Turn a motor's rotation into a stroke of 1.6 mm for a small diaphragm pump. The part sits on the shaft and runs in the eye of a plastic rod.

Measured in mm from the shaft's free end toward the motor: the shaft is plain, 2.0 across and 11 long. The rod's eye is 6.0 in bore and occupies 4 to 8. The motor's mounting plate begins at about 8.9. The rod must not walk off toward the free end.

It runs at about 3,500 rpm in short bursts, greased, with 3.4 N on the rod. It goes on after the motor and the rod are in place, from the free end, and a tool can reach it there only from the side. Pumps built a year: 20,000, one in each.

The torque is small, 3.4 N x 0.8 mm = 2.7 N mm, so one M2 x 3 set screw on the plain shaft will do, with thread locker against vibration. Brass C360 turns fast from bar and runs well in a greased plastic eye.

The journal is 5.94 mm across, 0.06 mm under the eye. It spans 3.8 to 8.4 mm from the shaft's end, so it covers the eye's full width and clears the motor plate by 0.5 mm. A rim 7.6 mm across and 3.8 mm long stops the rod on the free side, with 0.2 mm to spare.

The shaft's hole, 2.02 mm, is drilled and reamed 0.8 mm off centre. It leaves 1.16 mm of journal on the thin side. The set screw enters the rim from the thick side, where 3.6 mm of metal hides all 3 mm of it.

The model, in FreeCAD:

```python
"""Eccentric."""

import FreeCAD as App
import Part
from FreeCAD import Vector

SIDEWAYS = Vector(0, 1, 0)  # from the shaft toward the rim's thick side
THROW = 0.8
JOURNAL_D = 6
ECCENTRIC_L = 8.4
RIM_D = 7.6
RIM_T = 3.8
SHAFT_D = 2
ECCENTRIC_BORE = SHAFT_D + 0.02
JOURNAL_R = JOURNAL_D / 2 - 0.03
SET_SCREW_D = 2
ECCENTRIC_PROFILE = [(RIM_D / 2, 0), (RIM_D / 2, RIM_T), (JOURNAL_R, RIM_T), (JOURNAL_R, ECCENTRIC_L - 0.2), (JOURNAL_R - 0.2, ECCENTRIC_L)]


def turned(*profile):
    """A profile of (radius, z), revolved about z."""
    points = [Vector(r, 0, z) for r, z in profile]
    face = Part.Face(Part.makePolygon(points + points[:1]))
    return face.revolve(Vector(0, 0, 0), Vector(0, 0, 1), 360)


eccentric = turned((0, 0), *ECCENTRIC_PROFILE, (0, ECCENTRIC_L))
bore = Part.makeCylinder(ECCENTRIC_BORE / 2, ECCENTRIC_L + 2, Vector(0, -THROW, -1))
set_screw = Part.makeCylinder(SET_SCREW_D / 2, RIM_D, Vector(0, -THROW, RIM_T / 2), SIDEWAYS)
eccentric = eccentric.cut(bore).cut(set_screw)

result = eccentric
Part.show(result)
```
